This part holds three sprung contacts in the nose of a 16 A, 250 V connector, and keeps melt off them while a soft shell is moulded round it at about 10 MPa. Datum: centre of the nose's front face, y backward, z toward earth.

- Blades, 6 x 2 mm, enter at (±6.5, -4) and (0, 4).
- Each contact has 6 mm wide leaves from y = 4.2, needing 5.4 mm of height when spread. From y = 17 its floor reaches 4.4 mm from the blade's axis, inward for line and neutral, to +x for earth. It ends at y = 27.4.
- A cover, 22.66 x 15.46 x 2 mm, z = -7.93 to 7.53, presses in from behind at y = 27.5.
- A signal carrier lies on a flat top at z = 8.4, with two 2.06 mm pegs, 2 mm long, at (±8.1, y = 12).

Stay within 26 mm of width, z = -9 and y = 1 to 30. Each blade pushes or pulls its contact with up to 20 N, at 70 °C. Flame rating V-0. We need 100,000 a year.

The contacts need a stiff seat at 70 °C, so this is glass-filled, V-0 PBT, injection moulded. A rear slide forms the cavities, which open at full size to the back, where the cover shuts them. In front there are just the blade slots, which bars in the shell's tool shut.

Each cavity is 7.2 x 6 mm at the back and narrows by 0.5° a side. From y = 16.9 back it reaches 4.5 mm or more from the blade's axis on the side of the contact's floor. That leaves a step about 1 mm high in front of the floor, which takes the blade's pull.

Slots 2.5 mm high give a blade 0.25 mm above and below. Earth's is 7.2 mm wide, the others 6.4 mm.

Two blind rooms beside earth and a 2.4 mm groove between line and neutral remove thick lumps. The soft shell fills the groove and is keyed by it. The peg holes, 2.0 mm for a press fit, open into the blind rooms. The outer walls are 1.2 mm in front and, as far back as the cover, 1.4 mm or more on top, 1.8 mm below and about 2 mm at the sides. The rim round the cover is 0.9 mm thick, and the pressed-in cover backs it. Front and top are the ones to watch under melt pressure.

The model, in FreeCAD:

```python
"""Socket housing."""

import math
import FreeCAD as App
import Part
from FreeCAD import Vector

DRAFT = 1
CORE_DRAFT = 0.5
POLE_PITCH, EARTH_OFFSET = 13, 8
POLE_X, POLE_Z = POLE_PITCH / 2, EARTH_OFFSET / 2
POLES = [(POLE_X, -POLE_Z), (-POLE_X, -POLE_Z), (0, POLE_Z)]  # line, neutral and earth of the C19
SLOTS_W, SLOT_H = (6.4, 6.4, 7.2), 2.5
CRIMP_L = 4
WINGS_Y = 23.4
SOCKET_T = 0.9
FLOOR_X = 3.5
BOX_Y = 17
SKIN = 1.2
FRONT_WALL = 1.2
PLAY = 0.1
HOUSING_W, HOUSING_TOP, HOUSING_BOTTOM, HOUSING_R = 24.4, 8.4, -8.8, 2
CAVITY_W, CAVITY_H, CAVITY_R, CAVITY_Y = 7.2, 6, 0.6, SKIN + FRONT_WALL
CORING_W, CORING_X = 4, 8.1
KEEL_W, KEEL_L, KEEL_Y, KEEL_Z = 2.4, 12, 9.5, -1.5
COVER_Y, COVER_T, RIM = WINGS_Y + CRIMP_L + PLAY, 2, 0.9
HOUSING_END = COVER_Y + COVER_T
PEG_D = 2
PEG_L = 2
PEG_Y = 12


def slope(degrees):
    return math.tan(math.radians(degrees))


def section(w, top, bottom, r, length):
    """A rounded block from the housing's end forward, whose sides have draft from the parting at z = 0."""
    side = [(w / 2 - abs(z) * slope(DRAFT), z) for z in (bottom, 0, top)]
    points = [Vector(x, HOUSING_END, z) for x, z in [*side, *[(-x, z) for x, z in side[::-1]]]]
    block = Part.Face(Part.makePolygon([*points, points[0]])).extrude(Vector(0, -length, 0))
    corners = [
        e for e in block.Edges
        if abs(e.tangentAt(e.FirstParameter).y) > 0.5 and abs(e.CenterOfMass.z) > 1
    ]
    return block.makeFillet(r, corners)


def ring(centres, r, z):
    """A closed outline of equal arcs about the centres, counterclockwise from +x, and the lines between them."""
    sweep = 360 / len(centres)
    arcs = [
        Part.makeCircle(r, Vector(x, y, z), Vector(0, 0, 1), i * sweep, (i + 1) * sweep)
        for i, (x, y) in enumerate(centres)
    ]
    edges = []
    for arc, following in zip(arcs, arcs[1:] + arcs[:1]):
        edges += [arc, Part.makeLine(arc.Vertexes[-1].Point, following.Vertexes[0].Point)]
    return Part.Wire(edges)


def drafted(centres, r, height, draft):
    """A solid up from z = 0 that narrows with the draft."""
    end_r = r - height * slope(draft)
    return Part.makeLoft([ring(centres, r, 0), ring(centres, end_r, height)], True, True)


def pocket(w, x, y):
    """A room in the housing from the cover forward to y, about x beside the axis of a pole."""
    a, b = w / 2 - CAVITY_R, CAVITY_H / 2 - CAVITY_R
    room = drafted([(a, b), (-a, b), (-a, -b), (a, -b)], CAVITY_R, COVER_Y - y, CORE_DRAFT)
    room.Placement = App.Placement(Vector(x, COVER_Y, 0), App.Rotation(Vector(1, 0, 0), 90))
    return room


def socket_cavity():
    """Walled all round. A step before the channel's floor takes a blade's pull on the socket, and the cover behind the crimp its push."""
    lane = FLOOR_X + SOCKET_T + 2 * PLAY
    return pocket(CAVITY_W, 0, CAVITY_Y).fuse(pocket(lane, lane / 2, BOX_Y - PLAY)).removeSplitter()


def housing_outside():
    outside = section(HOUSING_W, HOUSING_TOP, HOUSING_BOTTOM, HOUSING_R, HOUSING_END - SKIN)
    # cores out the wall between line and neutral, and keys the nose's skin
    a = (KEEL_L - KEEL_W) / 2
    keel = drafted([(0, a), (0, -a)], KEEL_W / 2, -HOUSING_BOTTOM, -DRAFT)
    keel.Placement = App.Placement(Vector(0, KEEL_Y, KEEL_Z), App.Rotation(Vector(1, 0, 0), 180))
    return outside.cut(keel)


def cover_seat():
    """The room for the cover within the housing's rim."""
    return section(HOUSING_W - 2 * RIM, HOUSING_TOP - RIM, HOUSING_BOTTOM + RIM, HOUSING_R - RIM, COVER_T)


def housing_rooms():
    """Three cavities and, beside that for earth, two corings, all open toward the cover; and the cover's seat."""
    cavities = [
        socket_cavity()
        .rotated(Vector(0, 0, 0), Vector(0, 1, 0), 180 if x > 0 else 0)  # the floors of line and neutral inward
        .translated(Vector(x, 0, z))
        for x, z in POLES
    ]
    corings = [pocket(CORING_W, x, CAVITY_Y).translated(Vector(0, 0, POLE_Z)) for x in (-CORING_X, CORING_X)]
    return [*cavities, *corings, cover_seat()]


def blade_slots():
    """The three openings through the nose and the housing."""
    return [
        Part.makeBox(w, CAVITY_Y, SLOT_H, Vector(x - w / 2, 0, z - SLOT_H / 2))
        for (x, z), w in zip(POLES, SLOTS_W)
    ]


def pegs(d):
    """They are pressed into the housing, over its corings, and hold the signal carrier."""
    return [
        Part.makeCylinder(d / 2, PEG_L, Vector(x, PEG_Y, HOUSING_TOP - PEG_L))
        for x in (-CORING_X, CORING_X)
    ]


def make_socket_housing():
    housing = housing_outside()
    for room in [*housing_rooms(), *blade_slots(), *pegs(PEG_D)]:
        housing = housing.cut(room)
    return housing.removeSplitter()


result = make_socket_housing()
Part.show(result)
```
